This post holds the idler of a toothed-belt drive and sets the belt's tension. Take the datum on the floor, under the idler's axis, at the post's front face.

The axle is an M5 screw, 12.3 up, entering from the front; the belt's middle runs 5.5 ahead of the face. Each of the two runs pulls 26 N towards the motor in normal work, and up to 60 N at the motor's peak. The floor has M3 threads 22 and 40 towards the motor, 3.5 behind the face, and the screws must be reached from above. The belt is endless, so allow about 1.5 mm of adjustment each way.

Keep clear of a circuit board, 10 up, whose edge is 8 behind the face. The carriage comes within 18.5 of the axis at 22 up, and its belt clamp within 36 at 17 up. We need 60 a year.

Belt tension has to be set with the belt already on, so the post slides on the floor under its two screws. Their slots allow 1.5 mm each way, which takes up 3 mm of belt each way.

It is an L milled from 6061, 7 mm thick, which leaves 1 mm to the circuit board and gives seven millimetres of M5 thread, of which the axle fills five. The upright is 18 wide and stays close to the axle, 9.5 mm short of the carriage. The foot is only 5 high, so the belt clamp passes over it and the screw heads.

The foot points towards the motor, the way the belt tips the post, and so resists with its full length. At the motor's peak two runs pull 120 N, 9.8 mm above the foot's mid-height: 1176 N mm, or 78 MPa where a slot leaves 3.6 mm of the foot's width. The belt also runs 9 mm ahead of the foot's middle and bends it sideways: 1080 N mm, or 30 MPa. With 7 MPa of direct thrust that makes 115 MPa at the worst corner, and 6061-T6 yields at about 275. Stiffness and thread length decide the size, not strength.

The part in FreeCAD (millimetres):

```python
"""Idler post.

Drawn in the machine's frame: the brief's datum lies at X 277, Y 18, Z 9.
The motor is towards -X, the post's front faces -Y, and Z points up.
"""

import math
import FreeCAD as App
import Part
from FreeCAD import Vector

Y = Vector(0, 1, 0)
Z = Vector(0, 0, 1)
CLEAR = {3: 3.4, 4: 4.5, 5: 5.5}  # clearance holes for metric screws
FOOT_H = 3
FLOOR_T = 6
FLOOR_TOP = FOOT_H + FLOOR_T
BELT_PITCH = 2
BELT_LAND = 0.25
BELT_TOOTH = 0.7
PULLEY_TEETH = 20
PULLEY_R = PULLEY_TEETH * BELT_PITCH / math.tau
IDLER_TREAD = 17.2
IDLER_R = IDLER_TREAD / 2 + BELT_LAND + BELT_TOOTH
DRIVE_Y = 24
DRIVE_Z = 24.5
BRACKET_T = 6
IDLER_X, IDLER_Z = 277, DRIVE_Z + PULLEY_R - IDLER_R  # for a belt of 1140
TENSIONER_T, TENSIONER_TAIL = 7, 5  # the idler's post slides 1 clear of the home sensor's board
IDLER_FEET = [(IDLER_X + x, DRIVE_Y - BRACKET_T + TENSIONER_T / 2) for x in (-40, -22)]


def edges_at(shape, corners):
    """The edges along Y through the (x, z) corners."""
    middle = DRIVE_Y - BRACKET_T + TENSIONER_T / 2
    return [e for e in shape.Edges
            if any(e.CenterOfMass.distanceToPoint(Vector(x, middle, z)) < 1e-4 for x, z in corners)]


def slot(x, y, z, separation, d, height):
    """An upright slot along X, centred on x, y, with its bottom at z."""
    a, r = separation / 2, d / 2
    wire = Part.Wire([
        Part.LineSegment(Vector(x - a, y - r, z), Vector(x + a, y - r, z)).toShape(),
        Part.Arc(Vector(x + a, y - r, z), Vector(x + a + r, y, z), Vector(x + a, y + r, z)).toShape(),
        Part.LineSegment(Vector(x + a, y + r, z), Vector(x - a, y + r, z)).toShape(),
        Part.Arc(Vector(x - a, y + r, z), Vector(x - a - r, y, z), Vector(x - a, y - r, z)).toShape(),
    ])
    return Part.Face(wire).extrude(Z * height)


left, right, top, tail = IDLER_FEET[0][0] - 7, IDLER_X + 9, IDLER_Z + 8, FLOOR_TOP + TENSIONER_TAIL
front = DRIVE_Y - BRACKET_T
corners = [(left, FLOOR_TOP), (right, FLOOR_TOP), (right, top), (IDLER_X - 9, top), (IDLER_X - 9, tail), (left, tail)]
outline = Part.makePolygon([Vector(x, front, z) for x, z in corners + corners[:1]])
post = Part.Face(outline).extrude(Y * TENSIONER_T)
post = post.makeFillet(4, edges_at(post, [(right, top), (IDLER_X - 9, top)]))
post = post.makeFillet(4.5, edges_at(post, [(IDLER_X - 9, tail)]))

post = post.cut(Part.makeCylinder(5 / 2, TENSIONER_T, Vector(IDLER_X, front, IDLER_Z), Y))
for x, y in IDLER_FEET:
    post = post.cut(slot(x, y, FLOOR_TOP, 3, CLEAR[3], TENSIONER_TAIL))

result = post
Part.show(result)
```
